The side of a robot's elbow is open for service, and we need its cover. Datum is the centre of the motor inside, on the housing's face, with y up.

The face's outline is an arc of 87 mm radius about the datum, joined by straight lines to two top corners of 22 mm radius centred at (±65, 126). M5 threads, 9 mm deep, sit at (0, -79), (±72, -33), (±79, 55), (±75, 136) and (0, 140). A flat gasket, 1.2 mm when squeezed, lies between.

The motor's round end, 64 mm across, stands 5 mm out of the face. Above it, between x = ±55 and y = 30 to 116, leads loop up to about 30 mm out, from plugs at y = 110. Keep powder out and weight low; the cover rides at the end of the upper arm. It comes off for repairs. 300 a year.

The leads need depth, so a flat sheet won't do. A dome of this shape is cheap as a sand casting at 300 a year, and A356 keeps it light. Only the seat is faced and the screw holes drilled; the rest is painted as cast.

The rim follows the housing's outline and is 7 mm thick, to press the gasket between the eight screws. Their heads sit in 10 mm sinks, 3 deep, about 8 mm in from the edge. The flat land is 14 mm wide so that those sinks clear the foot of the dome.

The dome rises to 48 mm with a 4.5 mm wall. Inside, the roof is 43.5 mm above the seat, so with the gasket the leads have about 15 mm to spare. Its sides slope inward, which lets the pattern draw.

CAD program (CadQuery, mm):

```python
"""Elbow cover. The origin is on the cover's seat, 1.2 mm (the squeezed gasket) out from the datum on the housing's face; z points away from the housing."""

import math
import cadquery as cq

STOCK = 2.5
CLEARANCE = {3: 3.4, 4: 4.5, 5: 5.5, 6: 6.6, 8: 9, 10: 11, 12: 13.5, 16: 18}
COUNTERBORE = {3: 6.5, 4: 8, 5: 10, 6: 11, 8: 14.5, 10: 17.5, 12: 20}
COVER_FLANGE = 7
COVER_WALL = 4.5
COVER_LAND = 14
ELBOW_COVER_H = 48
ELBOW_R = 87
ELBOW_TOP = 148
ELBOW_CORNER = 22
ELBOW_SIDE = [(0, 0, ELBOW_R), (ELBOW_R - ELBOW_CORNER, ELBOW_TOP - ELBOW_CORNER, ELBOW_CORNER), (ELBOW_CORNER - ELBOW_R, ELBOW_TOP - ELBOW_CORNER, ELBOW_CORNER)]
ELBOW_CROWN = [(0, 0, 61), (48, 108, 13), (-48, 108, 13)]
ELBOW_SCREWS = [(0, -79), (72, -33), (79, 55), (75, 136), (0, 140)]
SCREW, SUNK = 5, 3


def outline(circles, z, grow=0):
    """A closed wire at height z of arcs of the circles (x, y, r) and their tangents, anticlockwise."""
    rounds = [(x, y, r + grow) for x, y, r in circles]
    pairs = list(zip(rounds, rounds[1:] + rounds[:1]))
    normals = [
        math.atan2(v - y, u - x) - math.acos((r - s) / math.hypot(u - x, v - y))
        for (x, y, r), (u, v, s) in pairs
    ]

    def on(circle, angle):
        x, y, r = circle
        return x + r * math.cos(angle), y + r * math.sin(angle)

    wire = cq.Workplane("XY", origin=(0, 0, z)).moveTo(*on(rounds[0], normals[-1]))
    for k, (a, b) in enumerate(pairs):
        came, goes = normals[k - 1], normals[k]
        sweep = (goes - came) % math.tau
        wire = wire.threePointArc(on(a, came + sweep / 2), on(a, goes)).lineTo(*on(b, goes))
    return wire.close()


def loft(*outlines):
    return cq.Workplane(obj=cq.Solid.makeLoft([o.val() for o in outlines]))


foot = COVER_FLANGE - 1
inner = -COVER_LAND - COVER_WALL

crown = (
    loft(outline(ELBOW_SIDE, foot, -COVER_LAND), outline(ELBOW_CROWN, ELBOW_COVER_H))
    .faces(">Z")
    .edges()
    .fillet(7)
)

blank = (
    outline(ELBOW_SIDE, -STOCK)
    .extrude(COVER_FLANGE + STOCK, taper=2)
    .faces(">Z")
    .edges()
    .fillet(SCREW / 4)
    .union(crown)
)
flange_top = blank.faces("|Z").faces(">Z[-2]").val()
blank = blank.newObject(flange_top.innerWires()[0].Edges()).fillet(2)

blank = blank.cut(
    loft(outline(ELBOW_SIDE, -STOCK, inner + 0.5), outline(ELBOW_SIDE, foot - 2, inner))
).cut(
    loft(outline(ELBOW_SIDE, foot - 2, inner), outline(ELBOW_CROWN, ELBOW_COVER_H - COVER_WALL, -3.5))
)
blank = blank.faces("|Z").faces(">Z[-2]").edges().fillet(3)

# the seat is faced off, then the screw holes are cut from above the flange
screws = sorted({(x * s, y) for x, y in ELBOW_SCREWS for s in (1, -1)})
rise = 20 - COVER_FLANGE
result = (
    blank.cut(cq.Workplane("XY").box(800, 400, 40, centered=(True, True, False)).translate((0, 0, -40)))
    .copyWorkplane(cq.Workplane("XY", origin=(0, 0, COVER_FLANGE + rise)))
    .pushPoints(screws)
    .cboreHole(CLEARANCE[SCREW], COUNTERBORE[SCREW], SUNK + rise)
)
```
